People lift a wafer pod by its sides; this part is one grip, and it also locks and earths the hoist's flange. Datum: wafers' axis; x to the door, y to this side, z from the door's mid-height.

- Two hollow bosses, 24 wide (x), end at y = 179 with a shoulder at 172.5: one 22 high at x = 48.5, z = 121; one 26 high at x = 1.5, z = -53. Behind a 2.2 mm web each is open along x.
- The flange's leg has a window 30.3 x 2.7 at x = 0, y = 24, z = 161.7; the flange must not slide rearward. A roof post stands at x = -29, out to y = 45, up to z = 153.
- A roof rail reaches y = 34.5, z = 154.5.
- Earthing tab, 2.1 thick, at x = 67, z = 120.9, ends at y = 179.
- Wall at y = 158; leave 25 mm for fingers; stay inside y = 230.
- 160 N upward at the grip. Washed at 60 °C.
- 30,000 yearly, plus mirror images.

Grip, flange lock and earth path become one injection moulding in carbon-filled polycarbonate, pulled sideways; its cups and the grip's channel open outward.

Each boss enters a window with 0.3 mm of room above and none below, so the sill takes the lift at once. Two catches a boss hook 0.7 mm behind the web, with 0.2 mm of room to spring in; they only keep the handle from coming off.

The grip is an upright S-curve, 39 mm wide, between two collars. The upper collar stops a lifting hand from sliding off. Its back stands at y = 186.5, about 28 mm from the wall. A channel with 19 cross ribs keeps it stiff without a thick section, and two holes drain it.

A 2.8 mm strap runs in over the roof and ends in a 30 mm tongue, which the 2.7 mm window pinches. The post backs the strap, so the flange cannot slide. Two jaws pinch the earthing tab.

The model, in FreeCAD:

```python
"""Right handle."""

import FreeCAD as App
import Part
from FreeCAD import Vector
from math import atan, cos, degrees, hypot, pi, radians, sin, tan

DRAFT = 1
PLAY = 0.2    # running clearance a side
SLOT_R = 151.5
SIDE_WALL = 5.3
SIDE = SLOT_R + SIDE_WALL
RIB_T = 2
SPINES = ((-76, 11), (67, 2.8))
TAB_Z = 120.9
TAB_Y = 179
TAB_W = 5
TAB_T = 2.6
BOSSES = [(48.5, 121, 22), (1.5, -53, 26)]
BOSS_W = 24
BOSS_T = 2.2
SOCKET_Y, SOCKET_T, SOCKET_PLAY = 172.5, 2, 0.3    # the bosses' step, on which the sockets land
SKIN, TAIL_Y, CUP_Y, CUP_BACK, GRIP_BACK, GRIP_Y, GRIP_OUT, RIM_W = 2.8, 162, 184, 181.5, 186.5, 194, 206, 3.8
TONGUE_Y, TONGUE_Z, TONGUE_W = 22, 163.1, 30
BARB, CATCH_W, CATCH_T = 0.7, 12, 1.3
BARB_Y = SOCKET_Y - BOSS_T - PLAY    # the barbs' faces, with room to spring in behind the boss's web
STRAP_DIMPLE, STRAP_DIMPLE_D = (42, 117, 146.25), 9
COLLARS, COLLAR_X, COLLAR_W, COLLAR_REACH, COLLAR_T = (95, -29), (49.5, 3), 47, (14, 12), 3.4
GRIP_X, GRIP_SWAY, GRIP_WAVE, GRIP_W, GRIP_RIBS, CHANNEL_W, CHANNEL_T = 23, 23, 290, 39, 19, 16, 2.4
DRAINS, DRAIN = (80.5, -16), (13, 8)
HANDLE_PATH = [(TONGUE_Y, TONGUE_Z), (45, 162.6, 4), (45.5, 147.4, 2), (173.5, 145.6, 38), (198, 119, 70), (GRIP_OUT, COLLARS[0])]
HOOD_X = (29, 71.5)
STRAP_PLAN = [(-TONGUE_W / 2, TONGUE_Y), (-TONGUE_W / 2 - 0.2, 30), (-28.5, 30), (-29, 45), (-28, 47), (8, 105, 60), (23, 158, 80), (32, 198), (68, 198),
              (72, 176, 40), (86, 150, 20), (74, 118, 60), (33, 46), (32.5, 30), (TONGUE_W / 2 + 0.2, 30), (TONGUE_W / 2, TONGUE_Y)]
BELL_AT, BELL = (3, -25), [(20, GRIP_OUT, 20), (38, 197, 30), (52.5, 181, 20), (58, TAIL_Y, 9), (110, TAIL_Y)]    # the lower hood's axis; radius, y
TAIL = [(-16, COLLARS[1]), (-17, -46, 50), (-27, -65, 12), (-47, -73, 6), (-28, -96, 35), (6, -102.5, 70), (35, -93, 12), (31.5, -79.5, 6), (24.5, -70, 15), (22, COLLARS[1])]
TAIL_CUP = [(-12.2, COLLARS[1]), (-13.2, -47, 50), (-30, -80), (21, -80), (18.2, COLLARS[1])]
FLANGE_Z = 163.5
HOOK_DRAFT = 3
SIDE_VIEW = App.Rotation(Vector(1, 0, 0), 90)    # sketches (x, z); its normal is -y
END_VIEW = App.Rotation(Vector(1, 1, 1), 120)    # sketches (y, z); its normal is +x


def slope(angle):
    return tan(radians(angle))


def outline(corners, grow=0):
    """A face through corners (u, v) or (u, v, radius), grown all round."""
    turn = sum(a[0] * b[1] - a[1] * b[0] for a, b in zip(corners, corners[1:] + corners[:1]))
    corners = corners[::1 if turn > 0 else -1]
    bends = []    # a sharp corner's point, or the start, middle and end of its arc
    for before, corner, after in zip(corners[-1:] + corners[:-1], corners, corners[1:] + corners[:1]):
        point = Vector(corner[0], corner[1], 0)
        d = (point - Vector(before[0], before[1], 0)).normalize()
        e = (Vector(after[0], after[1], 0) - point).normalize()
        bend, spread = d.x * e.y - d.y * e.x, 1 + d.dot(e)
        point = point + Vector(d.y + e.y, -d.x - e.x, 0) * (grow / spread)
        if len(corner) == 3:
            radius = corner[2] + (grow if bend > 0 else -grow)
            reach = radius * abs(bend) / spread
            middle = point + (e - d).normalize() * (hypot(radius, reach) - radius)
            bends.append([point - d * reach, middle, point + e * reach])
        else:
            bends.append([point])
    edges = []
    for a, b in zip(bends, bends[1:] + bends[:1]):
        if len(a) == 3:
            edges.append(Part.Arc(*a).toShape())
        edges.append(Part.makeLine(a[-1], b[0]))
    return Part.Face(Part.Wire(edges))


def rectangle(x, z, width, height, *radius):
    """The corners of a rectangle about (x, z)."""
    return [(x + i * width / 2, z + j * height / 2, *radius) for i, j in ((-1, -1), (1, -1), (1, 1), (-1, 1))]


def blade(place, corners, root, draft=DRAFT):
    """A rib with that outline on the placed plane, root thick at its lowest corner and thinner above."""
    face, foot = outline(corners), Vector(0, min(c[1] for c in corners), 0)
    flanks = [face.rotated(foot, Vector(1, 0, 0), -s * draft).translated(Vector(0, 0, s * root / 2)) for s in (1, -1)]
    return Part.makeLoft([f.OuterWire for f in flanks], True, True).transformed(place.toMatrix())


def grip_x(z):
    """The S-curve of the grip between its collars."""
    return GRIP_X + GRIP_SWAY * sin(2 * pi * (z - sum(COLLARS) / 2) / GRIP_WAVE)


def along_grip(half):
    """A section (x, y), mirrored about the grip's middle and carried from collar to collar."""
    section = outline(half + [(-c[0], *c[1:]) for c in half[::-1]]).OuterWire
    heights = [COLLARS[1] + (COLLARS[0] - COLLARS[1]) * k / 8 for k in range(9)]
    return Part.makeLoft([section.translated(Vector(grip_x(z), 0, z)) for z in heights], True, False, False, 8)


def under_strap(depth=0):
    """All that lies more than depth inside the outer face of the strap and the upper hood."""
    face = outline([(-40, HANDLE_PATH[0][1] + 62 * slope(1.25)), *HANDLE_PATH[1:], (GRIP_OUT, 60), (-40, 60)], -depth)
    solid = face.translated(Vector(0, 0, -150)).extrude(Vector(0, 0, 300))
    return solid.transformed(App.Placement(Vector(), END_VIEW).toMatrix())


def under_tail(depth=0):
    """The same for the lower hood: a bell that runs out into the flat tail."""
    face = outline([(-depth, 0), (-depth, GRIP_OUT), *BELL, (BELL[-1][0], 0)], -depth)    # its inner side ends up on the axis
    bell = face.revolve(Vector(0, 0, 0), Vector(0, 1, 0), 360)
    return bell.translated(Vector(BELL_AT[0], 0, BELL_AT[1]))


def outward(corners, y, taper, end=GRIP_OUT + 4):
    """An outline of the side view, from y out to end, by default past the grip."""
    reach = end - y
    foot = outline(corners)
    top = outline(corners, -reach * slope(taper)).translated(Vector(0, 0, -reach))
    solid = Part.makeLoft([foot.OuterWire, top.OuterWire], True, True)
    return solid.transformed(App.Placement(Vector(0, y, 0), SIDE_VIEW).toMatrix())


def handle_hollows():
    """The two cups and the grip's channel, all open outward."""
    x0, x1 = HOOD_X[0] + RIM_W, HOOD_X[1] - RIM_W
    cup = [(x0, COLLARS[0]), (x0, FLANGE_Z), (x1, FLANGE_Z), (x1, COLLARS[0])]
    return [outward(cup, CUP_Y, -0.6), outward(TAIL_CUP, CUP_Y, -0.6), along_grip([(CHANNEL_W / 2 - 0.4, GRIP_BACK + SKIN, 7), (CHANNEL_W / 2, GRIP_OUT + 4)])]


def grip_rib(z):
    """Stands square to the grip's curve, and bows from the channel's lips down to the rails."""
    lean = atan(grip_x(z + 0.5) - grip_x(z - 0.5))
    reach = (GRIP_W / 2 - 1) * cos(lean)
    half = [(reach, GRIP_BACK + SKIN), (reach - 0.4, GRIP_OUT - 0.3, 10)]
    place = App.Placement(Vector(grip_x(z), 0, z), App.Rotation(Vector(0, 1, 0), degrees(lean)))
    return blade(place, half + [(-c[0], *c[1:]) for c in half[::-1]], RIB_T)


def collar():
    """A plate across the grip's end, which thins both ways from the parting."""
    half = COLLAR_W / 2
    out, back = (blade(App.Placement(), [(half, 0), (half - 0.4, reach, 8), (0.4 - half, reach, 8), (-half, 0)], COLLAR_T, 0.6) for reach in COLLAR_REACH)
    return out.fuse(back.mirror(Vector(0, 0, 0), Vector(0, 1, 0)))


def handle_windows():
    """Windows for the bosses, and two drain holes in the channel's floor. Each sill bears under its boss, so a lift does not load the strap."""
    windows = [outward(rectangle(x, z + SOCKET_PLAY / 2, BOSS_W + 2 * SOCKET_PLAY, h + SOCKET_PLAY), SOCKET_Y, -0.6, CUP_Y + 0.1) for x, z, h in BOSSES]
    drains = [outward(rectangle(grip_x(z), z, *DRAIN, 1.5), GRIP_BACK - 0.5, -3, GRIP_BACK + 9.5) for z in DRAINS]
    return windows + drains


def make_handle():
    """The +y handle with its saddle strap."""
    strap = outline(STRAP_PLAN).translated(Vector(0, 0, COLLARS[0])).extrude(Vector(0, 0, FLANGE_Z + 1 - COLLARS[0]))
    strap = strap.common(under_strap()).cut(under_strap(SKIN))

    hood = outward([(HOOD_X[0], COLLARS[0]), (HOOD_X[0], FLANGE_Z), (HOOD_X[1], FLANGE_Z), (HOOD_X[1], COLLARS[0])], CUP_BACK, 0.6)
    hood = hood.common(under_strap()).Solids[0]
    hood = hood.makeFillet(2, [e for e in hood.Edges if min(e.BoundBox.YLength, e.BoundBox.ZLength) > 1])
    plan = outline([(HOOD_X[0] - 0.5, CUP_BACK, 4.5), (HOOD_X[1] + 0.5, CUP_BACK, 4.5), (HOOD_X[1] + 0.5, GRIP_OUT + 4), (HOOD_X[0] - 0.5, GRIP_OUT + 4)])
    hood = hood.common(plan.translated(Vector(0, 0, COLLARS[0])).extrude(Vector(0, 0, FLANGE_Z)))

    tail = outward(TAIL, TAIL_Y - SKIN - 1, 0.6).common(under_tail())
    tail = tail.cut(under_tail(SKIN).common(Part.makeBox(300, CUP_BACK, 300, Vector(-150, 0, -150))))

    part = strap.fuse([hood, tail])
    # Grip: a channel between two collars, with a rail along each edge of its smooth back and ribs from lip to rail
    wall, rail = CHANNEL_W / 2 + CHANNEL_T, GRIP_W / 2
    back = [(wall, GRIP_BACK), (rail - 0.15, GRIP_BACK + 1.5, 3), (rail, GRIP_Y)]
    part = part.fuse(along_grip([*back, (rail - CHANNEL_T, GRIP_Y), (rail - CHANNEL_T - 0.3, GRIP_BACK + SKIN + 1), (wall + 0.2, GRIP_BACK + SKIN + 0.5), (wall - 0.1, GRIP_OUT)]))
    part = part.fuse([grip_rib(COLLARS[1] + (COLLARS[0] - COLLARS[1]) * (k + 1.3) / (GRIP_RIBS + 1.6)) for k in range(GRIP_RIBS)])
    part = part.cut(handle_hollows())
    part = part.fuse([collar().translated(Vector(x, GRIP_Y, z)) for x, z in zip(COLLAR_X, COLLARS)])
    part = part.cut(Part.makeCone(STRAP_DIMPLE_D / 2 - 1, STRAP_DIMPLE_D / 2 + 1, 0.4, Vector(*STRAP_DIMPLE)))
    # Behind each window a short socket takes the boss's nose; it is open at both ends for the catches
    sockets = []
    for x, z, h in BOSSES:
        half, gap, top = BOSS_W / 2 + SOCKET_T + SOCKET_PLAY, CATCH_W / 2 + 2, h / 2 + SOCKET_T + SOCKET_PLAY
        for s in (1, -1):
            corners = [(x - half, z + s * gap), (x + half, z + s * gap), (x + half, z + s * top, 1.5), (x - half, z + s * top, 1.5)]
            sockets.append(outward(corners, SOCKET_Y, -0.6, CUP_BACK + 0.2))
    part = part.fuse(sockets)
    part = part.cut(handle_windows())
    near, ledge = BOSS_W / 2 + SOCKET_PLAY, BARB_Y
    barb = [(near, ledge), (near - PLAY - BARB, ledge), (near - PLAY - BARB, ledge - 0.5), (near, ledge - 2.8)]
    catch = [(near + 0.12, CUP_BACK + 0.2), *barb, (near + CATCH_T - 0.1, ledge - 2.8), (near + CATCH_T + 0.2, CUP_BACK + 0.2)]
    part = part.fuse([blade(App.Placement(Vector(x, 0, z), App.Rotation(Vector(0, 1, 0), turn)), catch, CATCH_W, -HOOK_DRAFT)
                      for turn in (0, 180) for x, z, _ in BOSSES])
    # Two jaws pinch the earthing tab, so that the handle is earthed at rest and when it is lifted
    grip = TAB_T / 2 - (TAB_Y - 1.5 - SIDE) * slope(0.6) - 0.04
    jaw = [(CUP_BACK + 1, grip), (TAB_Y - 1.5, grip), (TAB_Y - 2.5, grip + 0.5), (TAB_Y - 2.5, grip + 1.6), (CUP_BACK + 1, grip + 1.8)]
    place = App.Placement(Vector(SPINES[1][0], 0, 0), END_VIEW)
    part = part.fuse([blade(place, [(y, TAB_Z + s * z) for y, z in jaw], TAB_W, 0) for s in (1, -1)])
    return part.removeSplitter()


result = make_handle()
Part.show(result)
```
